- Main body of a 1U rack power unit, carrying every other part; 4,000 a year, indoors.
- Datum: x from mid-length, y back from the front, z up from the unit's underside (mm).
- Room: 440x90x44.
- Outlets at x -183.5, -124, 5.5, 65, z 21.8: bodies 37.6x30.2 pass the front; M3 screws 45 apart.
- Breakers at x -60, 133, z 21.8: opening 28x16, M3 screws 52.4 apart. They swing in from below; wired terminals, 45 wide, reach y 60.
- Cord bushing at x 186, z 21.8: hole 23, flats 21, painted panel 1.6 at most.
- Clinch nut, shank 6.4: x 211.5, z 34.5. Back stud, 5: x -21, z 14.
- Brackets: four M4, 25.4 square, centred y 36, z 21.8 on each end.
- Cover below, 1.2 thick: M3 at x -170, 0, 170, y 8 and 64. Separate lips tie it to the ends.
- Loads: 250 N inward on an end; 100 N cord pull.

The bushing sets the sheet. Its panel may be 1.6 mm with paint, so I take 1.2 mm DC01, which comes to 1.34 with two powder coats of 0.07.

At 4,000 a year I punch the blank on a turret and fold it on a brake: top, front, back, both ends and two 12.5 mm lips for the cover. All bends have a 1.2 mm inside radius, and the corners are open with reliefs. The end walls get no lips of their own, because the brake's punch couldn't pass them.

Threads need more than 1.2 mm, so the M3 and M4 holes are drawn into tapped collars 2.4 and 2.5 mm long. The breaker holes are plain, 3.4 mm, since those screws go on into the breakers.

Outlet windows are 38 x 30.6 mm, 0.2 mm a side round the bodies before paint. The rear lip is notched 50 x 4 mm behind each breaker, so that its wired terminals can swing past.

CAD program (CadQuery, mm):

```python
"""Chassis."""

import cadquery as cq

LENGTH, DEPTH, HEIGHT = 438.1, 72, 43.6
SHEET, BEND_R = 1.2, 1.2
OUTER_R = SHEET + BEND_R
MID = HEIGHT / 2
LIP, LIP_SCREW = 12.5, 8  # return lips for the cover, and its screws' distance from the wall
NOTCH_L, NOTCH_D = 50, 4  # in the rear lip, where a breaker's terminals swing past
CORNER_GAP, LIP_GAP, RELIEF = 0.3, 0.5, 0.5  # open corners with bend reliefs
LIP_SCREWS = [(x, y) for x in (-170, 0, 170) for y in (LIP_SCREW, DEPTH - LIP_SCREW)]
COLLAR_H = {3: 1.2, 4: 1.3}  # tapped collars, threads of 0.6 to 0.8 d: tighten M4 to 1.2 N m, M3 to 0.5, through plastic to 0.3
END_PITCH = 25.4  # square of four M4 holes in each end
M3_CLEAR = 3.4
OUTLET_X = (-183.5, -124, 5.5, 65)
BREAKER_X = (-60, 133)
GRIP_X = 186
BOND_X, BOND_Z, BOND_D = 211.5, 34.5, 6.4  # the shank of an M5 self-clinching nut, for a bonding strap to the rack
OUTLET_SCREWS = 45
WINDOW_W, WINDOW_H, WINDOW_R = 38, 30.6, 3  # opening in the case
BREAKER_SCREWS = 52.4
OPENING_L, OPENING_W, OPENING_R = 28, 16, 1  # opening in the case
GRIP_HOLE = 23
GRIP_FLATS = 21
STUD_D = 5
STRAP_X, STRAP_Z = -21, 14  # stud in the back for the cover's earth lead


def face_screws():
    return [x + side * OUTLET_SCREWS / 2 for x in OUTLET_X for side in (-1, 1)]


def grip_hole():
    return (
        cq.Workplane("XZ", origin=(GRIP_X, 0, MID))
        .circle(GRIP_HOLE / 2)
        .extrude(-SHEET)
        .intersect(cq.Workplane("XY", origin=(GRIP_X, 0, MID)).box(GRIP_FLATS, 4 * SHEET, 2 * GRIP_HOLE))
    )


def end_block(length, height, radius):
    """Block between the front and the back, with its top bends rounded."""
    return (
        cq.Workplane("XY", origin=(0, SHEET + CORNER_GAP, SHEET))
        .box(length, DEPTH - 2 * (SHEET + CORNER_GAP), height, centered=(True, False, False))
        .edges("|Y and >Z")
        .fillet(radius)
    )


def long_block(depth, height, radius):
    """Block over the whole length, with its long edges rounded."""
    return (
        cq.Workplane("YZ", origin=(0, DEPTH / 2, SHEET + (HEIGHT - SHEET) / 2))
        .rect(depth, height)
        .extrude(LENGTH / 2, both=True)
        .edges("|X")
        .fillet(radius)
    )


ends = (
    end_block(LENGTH, HEIGHT - SHEET, OUTER_R)
    .cut(end_block(LENGTH - 2 * SHEET, HEIGHT - 2 * SHEET, BEND_R))
    .cut(cq.Workplane("XY").box(LENGTH - 2 * OUTER_R, 4 * DEPTH, 4 * HEIGHT))
    .cut(
        cq.Workplane("XY", origin=(0, 0, SHEET))
        .pushPoints([(0, 0), (0, DEPTH)])
        .box(LENGTH, 2 * (LIP + LIP_GAP), 2 * OUTER_R)
    )  # room for the long lips
)

chassis = (
    long_block(DEPTH, HEIGHT - SHEET, OUTER_R)
    .cut(long_block(DEPTH - 2 * SHEET, HEIGHT - 3 * SHEET, BEND_R))
    .cut(cq.Workplane("XY", origin=(0, DEPTH / 2, 0)).box(2 * LENGTH, DEPTH - 2 * LIP, HEIGHT))
)
top = cq.Workplane("XY", origin=(0, DEPTH / 2, HEIGHT))
chassis = (
    chassis
    .cut(top.pushPoints([(-LENGTH / 2, 0), (LENGTH / 2, 0)]).box(2 * OUTER_R, DEPTH, 2 * OUTER_R))
    .union(ends)
    .cut(top.rarray(LENGTH, DEPTH, 2, 2).box(*[2 * (OUTER_R + RELIEF)] * 3))  # corner reliefs
    .cut(
        cq.Workplane("XY", origin=(0, 0, SHEET))
        .pushPoints([(x, DEPTH - LIP) for x in BREAKER_X])
        .box(NOTCH_L, 2 * NOTCH_D, 2 * SHEET)
    )
)

windows = (
    cq.Workplane("XZ")
    .pushPoints([(x, MID) for x in OUTLET_X])
    .rect(WINDOW_W, WINDOW_H)
    .extrude(-SHEET)
    .edges("|Y")
    .fillet(WINDOW_R)
)
openings = (
    cq.Workplane("XZ")
    .pushPoints([(x, MID) for x in BREAKER_X])
    .rect(OPENING_L, OPENING_W)
    .extrude(-SHEET)
    .edges("|Y")
    .fillet(OPENING_R)
)
breaker_screws = (
    cq.Workplane("XZ")
    .pushPoints([(x + side * BREAKER_SCREWS / 2, MID) for x in BREAKER_X for side in (-1, 1)])
    .circle(M3_CLEAR / 2)
    .extrude(-SHEET)
)
bond = cq.Workplane("XZ").center(BOND_X, BOND_Z).circle(BOND_D / 2).extrude(-SHEET)
stud = cq.Workplane("XZ", origin=(STRAP_X, DEPTH - SHEET, STRAP_Z)).circle(STUD_D / 2).extrude(-SHEET)
for opening in (windows, openings, breaker_screws, grip_hole(), bond, stud):
    chassis = chassis.cut(opening)

# thread, places and the inward direction along the workplane's normal
collars = [
    (3, cq.Workplane("XZ").pushPoints([(x, MID) for x in face_screws()]), -1),
    (3, cq.Workplane("XY", origin=(0, 0, SHEET)).pushPoints(LIP_SCREWS), 1),
]
for side in (-1, 1):
    end = cq.Workplane("YZ", origin=(side * LENGTH / 2, DEPTH / 2, MID))
    collars.append((4, end.rarray(END_PITCH, END_PITCH, 2, 2), -side))
for thread, places, inward in collars:
    depth = inward * (SHEET + COLLAR_H[thread])
    chassis = chassis.union(places.circle((thread + SHEET) / 2).extrude(depth))
    chassis = chassis.cut(places.circle(thread / 2).extrude(depth))

result = chassis
```
